The hopper's lid is a loose acrylic plate that operators lift straight off by its handle. It has nothing to stop it sliding. We want a small piece at each corner of the funnel's rim to keep it in place.

The rim is flat stainless steel, 3 mm thick, 376 x 390 outside with corners of 14 mm radius. The lid lies centred on it and measures 364 x 378 x 5, with corners of 8 mm radius. It weighs under 1 kg, so the load is no more than a careless push. The lid must drop in without aiming, and nothing should stand proud to catch a sleeve or a sack. The funnel is welded and painted as a whole. At four to a hopper that makes 240 a year.

Between the lid's edge and the rim's edge there are 6 mm. The piece uses 5.5 of them and leaves 0.5 mm of play on each side. With square edges, the lid would have to be aimed to half a millimetre. So the upper inner edge has a chamfer of 3 mm at 45 degrees, all along both legs and the bend; it leads in a lid that is set down up to 3.5 mm off. The 2 mm below it stay upright and stop the lid; they are the only step that the piece leaves on the bare rim.

It is an angle with two legs of 38 mm, laser-cut from 5 mm stainless plate and then chamfered. That is the lid's own thickness, so with the lid on, their tops are level, with a groove 3.5 mm wide between them. A leg with a square end would make a step 5 mm above the bare rim, which can catch a sleeve with the lid on or off, and a sack when one is emptied in. So the leg ends have the same 3 mm chamfer, and the weld goes across them, to fill the 2 mm left below it; none goes along the inside, where it would foul the lid. Stainless steel welds to the rim, and the piece is then painted with the funnel.

The outer corner has the rim's 14 mm radius. The inner one is 8.5 mm, on the same centre, which keeps the width even round the bend and clears the lid's 8 mm corner. Since both legs are alike, the same piece fits all four corners. Each corner holds the lid in two directions, and the way up stays free.

The model, in OpenSCAD:

```openscad
// Lid corner. Its corner at the origin, the legs along -x and -y.

$fn = 96;

RIM_W = 10;
LID_T = 5;
LID_LAP = 4;
CHAMFER = 3;  // leads the lid in, and slopes the leg ends

LEG = 38;
CORNER_R = 14;
w = RIM_W - LID_LAP - 0.5;
eps = 0.01;

// A square from -size to -inset, its corner rounded about a common centre
module plate(size, inset = 0) {
    hull() {
        translate([-CORNER_R, -CORNER_R]) circle(CORNER_R - inset);
        translate([-size, -size]) square([size - CORNER_R, size - inset]);
        translate([-size, -size]) square([size - inset, size - CORNER_R]);
    }
}

difference() {
    // outer shape, with sloped leg ends
    hull() {
        linear_extrude(LID_T - CHAMFER) plate(LEG);
        linear_extrude(LID_T) plate(LEG - CHAMFER);
    }

    // space between the legs
    translate([0, 0, -eps])
        linear_extrude(LID_T - CHAMFER + 2 * eps) plate(LEG + eps, w);

    // chamfer along its upper edge
    hull() {
        translate([0, 0, LID_T - CHAMFER])
            linear_extrude(eps) plate(LEG + eps, w);
        translate([0, 0, LID_T + eps])
            linear_extrude(eps) plate(LEG + eps, w - CHAMFER - eps);
    }
}
```
